Between the front and rear legs on each side of a spraying drone hangs a 14 kg battery pack in a tray, and this piece joins that tray to the legs. Taking the middle between the legs as y = 0 and the tray's underside as z = 0, the legs' collars offer flat faces in one plane, with M4 screws at y = ±220 and ±256, z = 5 and 165; the tray's back bolts to the same piece with M5 at y = ±140, z = 68 and 158, and two foam pads, 40 wide and 120 high, are glued on at y = ±109, z = 86 to steady the pack. Landings load the pack to about 500 N, its middle 78 mm out from the collars' faces, and 200 pieces are needed a year.

All the neighbours meet in one plane, so a flat plate does the job without a bend: 3 mm 5052 sheet, laser cut and anodised. It measures 528 by 182 mm, which puts 8 mm from the outermost screws' centres to the ends.

The pack's overhang makes 500 N × 0.078 m = 39 N m. The collar screws stand in rows 160 mm apart, so they take it as a pair of forces of about 245 N, shared by four screws in each row. Bolted to both legs at two heights, the plate also braces them against racking.

Metal comes out where nothing is fixed. A window 176 by 65 mm lies between the pads, and a rounded triangle on each side lies between the tray's bolts and the collars. Continuous strips remain above and below all three.

CAD program (FreeCAD, mm):

```python
"""Cradle back, drawn flat: x here is the brief's y, and y is its z. Collars, tray and pads lie on the face at z = 3."""

import math

import FreeCAD as App
import Part
from FreeCAD import Vector

HOOP_Y = 238
COLLAR_SCREW_Y = 18
COLLAR_AT = (5, 165)
CRADLE_H = 172
SHEET_T = 3
TRAY_SCREWS = [(y, z) for y in (-140, 140) for z in (68, 158)]


def outline(points, z):
    """A polygon; the third number rounds that corner."""
    corners = [Vector(x, y, z) for x, y, r in points]
    arcs = []
    for i, p in enumerate(corners):
        r = points[i][2]
        u = (corners[i - 1] - p).normalize()
        v = (corners[(i + 1) % len(corners)] - p).normalize()
        half = u.getAngle(v) / 2
        t = r / math.tan(half)
        middle = p + (u + v).normalize() * (r / math.sin(half) - r)
        arcs.append((p + u * t, middle, p + v * t))
    edges = []
    for i, (start, middle, end) in enumerate(arcs):
        edges.append(Part.Arc(start, middle, end).toShape())
        edges.append(Part.LineSegment(end, arcs[(i + 1) % len(arcs)][0]).toShape())
    return Part.Face(Part.Wire(edges))


def prism(points, start, end):
    return outline(points, start).extrude(Vector(0, 0, end - start))


def block(x0, x1, y0, y1, z0, z1, r):
    return prism([(x, y, r) for x, y in ((x0, y0), (x1, y0), (x1, y1), (x0, y1))], z0, z1)


def rods(d, start, end, at):
    return [Part.makeCylinder(d / 2, end - start, Vector(x, y, start)) for x, y in at]


COLLAR_SCREWS = [(y + s * COLLAR_SCREW_Y, z) for y in (-HOOP_Y, HOOP_Y) for z in COLLAR_AT for s in (-1, 1)]

part = block(-HOOP_Y - 26, HOOP_Y + 26, -6, CRADLE_H + 4, 0, SHEET_T, 5)
part = part.cut(block(-88, 88, 55, 120, 0, SHEET_T, 32))
for s in (-1, 1):
    part = part.cut(prism([(s * 218, 30, 3), (s * 218, 142, 3), (s * 178, 86, 30)], 0, SHEET_T))
part = part.cut(rods(4.5, 0, SHEET_T, COLLAR_SCREWS))
part = part.cut(rods(5.5, 0, SHEET_T, TRAY_SCREWS))

result = part
Part.show(result)
```
